The nose of our toy aircraft should look like one dark, glossy pane, yet the camera behind it needs an undimmed view. Design the pane.

It fits a recess 0.7 mm deep in the nose's front face, which leans 12° so that it looks slightly down. Seen from straight ahead, the recess is 14.6 mm wide at the bottom, 16.6 mm at the top and 13.6 mm high, with corners of 1.2 mm radius. Take the middle of its bottom edge as datum. The lens looks level, straight ahead, from a point 4.1 mm above the datum. Its barrel is 5 mm across and ends 0.6 mm behind the recess's floor.

The nose meets walls at 1.5 m/s. Yearly need: 100,000.

A dark pane and a clear picture conflict, so I tint the pane and leave a hole for the lens. The hole is 4.2 mm across at the back, smaller than the barrel, so the barrel's rim stays hidden. It widens to about 5.7 mm at the front, which keeps its edge out of the view. Because the pane leans, the hole's upper edge at the back lies 2.47 mm above the lens's axis, only 0.03 mm inside the barrel's rim. So the pane is glued resting on the recess's bottom edge, 0.1 mm lower, which keeps the rim hidden from straight ahead.

I choose polycarbonate: it moulds with a polished face and does not shatter when the nose meets a wall. The outline is 0.1 mm smaller than the recess all round, as room for glue. The pane is 1.1 mm thick measured straight ahead, so it stands 0.4 mm proud of the nose.

The tool parts along the slanted face. The hole's cone widens forward, so a plain pin along the lens's axis forms it and no side slide is needed.

The model, in build123d:

```python
"""Nose window, in the aircraft's coordinates: straight ahead is -y, up is +z.
The brief's datum, the middle of the recess's bottom edge, lies at x 0, y -53.84, z 27.4."""

import functools
import math
from build123d import *

WALL = 0.8
BELLY = 25
POD_FACE_Y = -53.5
POD_TILT = 12
GLUE_GAP = 0.1
LENS_Z, LENS_RING, LENS_HOLE = 31.5, 5.6, 4.2
WINDOW_HALF, WINDOW_LOW, WINDOW_TOP, WINDOW_T, WINDOW_SINK = 8.3, 27.4, 41, 1.0, 0.7


def tan(degrees):
    return math.tan(math.radians(degrees))


def across(y):
    """The plane square to the fuselage at y; sketches on it read x, z."""
    return Plane.XZ.offset(-y)


def both_sides(half):
    """The corners of an outline from those of its +x half."""
    return [*half, *[(-x, y) for x, y in reversed(half)]]


def pod_face(behind=0.0):
    """The nose's front face, which looks a little down."""
    return Plane((0, POD_FACE_Y + behind, BELLY + WALL), z_dir=(0, -1, -tan(POD_TILT)))


def pod_face_y(z):
    return POD_FACE_Y - (z - BELLY - WALL) * tan(POD_TILT)


def window_prism(grown=0.0):
    with BuildPart() as prism:
        with BuildSketch(across(POD_FACE_Y + 4)) as pane:
            Polygon(*both_sides([(WINDOW_HALF - 1 + grown, WINDOW_LOW - grown), (WINDOW_HALF + grown, WINDOW_TOP + grown)]), align=None)
            fillet(pane.vertices(), 1.2 + grown)
        extrude(amount=12)
    return prism.part


def lens_opening():
    """The camera looks out through a countersunk hole in the tinted pane."""
    back, slope = pod_face_y(LENS_Z) + WINDOW_SINK, (LENS_RING - LENS_HOLE) / 2 / WINDOW_T
    with BuildPart() as opening:
        for behind in (0.6, -2):
            with BuildSketch(across(back + behind)):
                with Locations((0, LENS_Z)):
                    Circle(LENS_HOLE / 2 - behind * slope)
        loft()
    return opening.part


@functools.cache
def make_nose_window():
    with BuildPart() as window:
        add(window_prism(-GLUE_GAP))
        split(bisect_by=pod_face(WINDOW_SINK), keep=Keep.TOP)
        split(bisect_by=pod_face(WINDOW_SINK - WINDOW_T - 0.1), keep=Keep.BOTTOM)
        add(lens_opening(), mode=Mode.SUBTRACT)
    return window.part


result = make_nose_window()
```
